- Cross shaft in a robot's wrist: it takes the drive through the tilt axis to the tool flange.
- z runs along the tilt axis from the wrist's centre.
- Output: a crown wheel with 36 teeth of module 2, turning at half this shaft's speed. Its teeth lie between z = 35 and 40; a wall stands at z = 34.
- Bearings: 15 × 28 × 7 from z = 42 to 49, and 12 × 24 × 6 from z = 105 to 111.
- Between them the shaft passes a 14.5 mm hole from z = 51 to 82.5.
- Input: a gear wheel with a 12 mm bore, from z = 87.5 to 105, with a 0.5 mm shim behind it. Wheel and outer bearing go on last, from the outer end.
- Peak torque 15 N m, both ways, at up to 240 rpm. Runs in grease.
- 400 a year.

Half speed on 36 teeth asks for 18 teeth, 40 mm over the tips. I cut them on the shaft itself, since a separate pinion would need its own fastening in 6.5 mm of length. The piece is turned from 16MnCr5, hobbed and case-hardened on the teeth. The bearing seats are ground.

From the pinion the diameters only step down: 18, 15, 14 and 12 mm. So everything slides on from the outer end. The 14 mm part clears its hole by a quarter millimetre all round, and its shoulder at z = 87 backs the shim and the wheel.

Two opposite keys, 4 by 16 mm, drive the wheel. At 15 N m they bear 70 MPa. Even the 7 mm core between their seats would carry the torque alone at about 220 MPa.

The shaft stops at z = 110.5, half a millimetre inside the bearing's face. An M5 screw in its end can then clamp bearing and wheel together against the shoulder.

CAD program (CadQuery, mm):

```python
"""J6 pinion shaft."""

import math
import cadquery as cq

SEAT = 0.01  # interference of a ball bearing's rings: k6 on the shaft, M7 in the housing
SHIM = 0.5  # each is picked from 0.2 to 0.8, in steps of 0.01, to set a mesh or end play
BACKLASH = 0.02  # of a module, off each gear's teeth
PITCH = {3: 0.5, 4: 0.7, 5: 0.8, 6: 1, 8: 1.25, 10: 1.5, 12: 1.75, 16: 2}
KEYS = {8: (2, 1.2, 1.0), 10: (3, 1.8, 1.4), 11: (4, 2.5, 1.8), 12: (4, 2.5, 1.8), 14: (5, 3.0, 2.3), 18: (6, 3.5, 2.8), 19: (6, 3.5, 2.8)}  # DIN 6885 by shaft: width, depth in shaft, in hub


def polar(r, degrees):
    return r * math.cos(math.radians(degrees)), r * math.sin(math.radians(degrees))


def tooth_gap(module, teeth, start, end):
    """The involute gap of a spur gear, 20 degrees, centred on +x."""
    pitch_r = module * teeth / 2
    base, root, tip = pitch_r * math.cos(math.radians(20)), pitch_r - 1.25 * module, pitch_r + 1.2 * module
    half_gap = (math.pi / 2 + BACKLASH) * module / (2 * pitch_r) - involute(base / pitch_r)
    foot = max(base, root + 0.2 * module)
    flank = [polar(r, -math.degrees(half_gap + involute(base / r))) for r in (foot + (tip - foot) * (k / 6) ** 1.5 for k in range(7))]
    other = [(x, -y) for x, y in flank]
    x, y = polar(root, -0.85 * math.degrees(half_gap + involute(base / foot)))
    return (
        cq.Workplane("XY", origin=(0, 0, start))
        .moveTo(*flank[0])
        .spline(flank[1:], includeCurrent=True)
        .lineTo(*other[-1])
        .spline(other[-2::-1], includeCurrent=True)
        .lineTo(x, -y)
        .lineTo(x, y)
        .close()
        .extrude(end - start)
    )


def involute(cosine):
    angle = math.acos(min(cosine, 1))
    return math.tan(angle) - angle


WRIST_OUTER = 108
HEAD_SIDE = 48
J6_HUB_BEARING, CAP_BEARING, J6_SHANK = (15, 28, 7), (12, 24, 6), 14  # of the cross shaft
CAP_BEARING_Z = WRIST_OUTER - 3
CAP_BEARING_END = CAP_BEARING_Z + CAP_BEARING[2]
J5_HUB_START = HEAD_SIDE - 6
J6_PINION_FLOOR = 34  # the wall that the pinion's inner end faces
J6_MODULE, J6_TEETH = 2, 18
J6_PINION_START, J6_PINION_END = J6_PINION_FLOOR + 0.5, 41
J6_SHOULDER, J6_KEY_Z, J6_KEY, J6_KEY_ANGLES = 87, 96, 16, (0, 180)  # wheel and cap bearing slide on, and the end screw clamps both; alone, the two keys would bear 70 MPa at the peak
J6_SHAFT_END = CAP_BEARING_END - SHIM
EDGE = 0.3

# turned body, as (radius, z)
tip_r = J6_MODULE * (J6_TEETH + 2) / 2
collar_r = 18 / 2
hub_seat_r = (J6_HUB_BEARING[0] + SEAT) / 2
hub_seat_end = J5_HUB_START + J6_HUB_BEARING[2]
shank_r = J6_SHANK / 2
cap_seat_r = (CAP_BEARING[0] - SEAT) / 2
shaft = (
    cq.Workplane("XZ")
    .polyline([
        (0, J6_PINION_START),
        (tip_r - EDGE, J6_PINION_START),
        (tip_r, J6_PINION_START + EDGE),
        (tip_r, J6_PINION_END - EDGE),
        (tip_r - EDGE, J6_PINION_END),
        (collar_r, J6_PINION_END),
        (collar_r, J5_HUB_START - EDGE),
        (collar_r - EDGE, J5_HUB_START),
        (hub_seat_r, J5_HUB_START),
        (hub_seat_r, hub_seat_end),
        (shank_r, hub_seat_end + 2),
        (shank_r, J6_SHOULDER - EDGE),
        (shank_r - EDGE, J6_SHOULDER),
        (cap_seat_r, J6_SHOULDER),
        (cap_seat_r, J6_SHAFT_END - EDGE),
        (cap_seat_r - EDGE, J6_SHAFT_END),
        (0, J6_SHAFT_END),
    ])
    .close()
    .revolve(360, (0, 0), (0, 1))
)

# key seats, DIN 6885 A
width, depth, _ = KEYS[CAP_BEARING[0]]
key_seat = (
    cq.Workplane("YZ", origin=(CAP_BEARING[0] / 2 - depth, 0, J6_KEY_Z))
    .rect(width, J6_KEY + 0.4)
    .extrude(depth + 0.5)
    .edges("|X")
    .fillet(0.45 * width)
)
for angle in J6_KEY_ANGLES:
    shaft = shaft.cut(key_seat.rotate((0, 0, 0), (0, 0, 1), angle))

# end screw thread
thread_d, thread_depth = 5, 10
core = (thread_d - PITCH[thread_d]) / 2
floor = J6_SHAFT_END - thread_depth
drilled = floor - 3 * PITCH[thread_d]
end_screw_thread = (
    cq.Workplane("XZ")
    .polyline([
        (0, J6_SHAFT_END),
        (thread_d / 2, J6_SHAFT_END),
        (thread_d / 2, floor),
        (core, floor),
        (core, drilled),
        (0, drilled - core * math.tan(math.radians(20))),
    ])
    .close()
    .revolve(360, (0, 0), (0, 1))
)
shaft = shaft.cut(end_screw_thread)

# pinion teeth, with a tooth on +x
gap = tooth_gap(J6_MODULE, J6_TEETH, J6_PINION_START, J6_PINION_END)
for k in range(J6_TEETH):
    shaft = shaft.cut(gap.rotate((0, 0, 0), (0, 0, 1), (k + 0.5) * 360 / J6_TEETH))

result = shaft
```
